Please design the arm that carries two free-swinging blades under a rotary mower. It turns at 3000 rpm about its centre.

At the centre it takes a steel boss with a 32 mm spigot, 6 mm long, to which it is joined for good. The blades pivot 130 mm out on either side, each on an M10 bolt put in from below through a bush with a 16 mm end that bears on the arm's underside. A lock nut sits on top. Each blade's mid-plane runs 2.5 mm below the underside, and each pulls outward with 2.5 kN; bolt, nut and bush add about 0.65 kN.

Blades may strike stones and fold back under the arm, so its underside must be flat. The guard around it has a radius of 240 mm. Our deburring tumbler takes pieces up to 300 mm long. We need 300 a year, for work in wet grass.

A flat plate is the simplest arm that a blade can fold under. It is laser cut from 6 mm S235, which matches the spigot's length and welds to the boss. Bare, it would rust in wet grass, so arm and boss are zinc plated together after welding. At exactly 300 mm long it still goes through the tumbler, with 20 mm of steel beyond each pivot.

The plate is 70 mm wide over the middle 140 mm, where the 32.3 mm hole takes nearly half of it, and tapers to 40 mm at the ends. All corners are rounded to 18 mm, so nothing sharp meets a stone.

At a pivot the section is 47.5 - 10 = 37.5 mm wide. The pull of 3.2 kN gives 14 MPa. The blade hangs 5.5 mm below the plate's middle, which adds 2,500 × 5.5 / 225 = 61 MPa of bending. Together that is about 75 MPa, a third of yield.

The pivot holes are tapped M10, so each bolt is held by the plate as well as by its nut.

CAD program (FreeCAD, mm):

```python
"""Blade holder."""

import FreeCAD as App
import Part
from FreeCAD import Vector

BOSS_SPIGOT = 32
PIVOT_X, HOLDER_T, HOLDER_W, HOLDER_END_W = 130, 6, 70, 40

end = PIVOT_X + HOLDER_END_W / 2
quarter = [(end, HOLDER_END_W / 2), (HOLDER_W, HOLDER_W / 2)]
half = quarter + [(-x, y) for x, y in quarter[::-1]]
points = [Vector(x, y, 0) for x, y in half + [(-x, -y) for x, y in half]]
outline = Part.Face(Part.makePolygon(points + points[:1]))
holder = outline.extrude(Vector(0, 0, HOLDER_T))

corners = [e for e in holder.Edges if e.BoundBox.ZLength > HOLDER_T / 2]
holder = holder.makeFillet(HOLDER_END_W / 2 - 2, corners)

holes = [Part.makeCylinder(BOSS_SPIGOT / 2 + 0.15, HOLDER_T)]
for x in (-PIVOT_X, PIVOT_X):
    holes.append(Part.makeCylinder(10 / 2, HOLDER_T, Vector(x, 0, 0)))  # M10
holder = holder.cut(holes)

result = holder
Part.show(result)
```
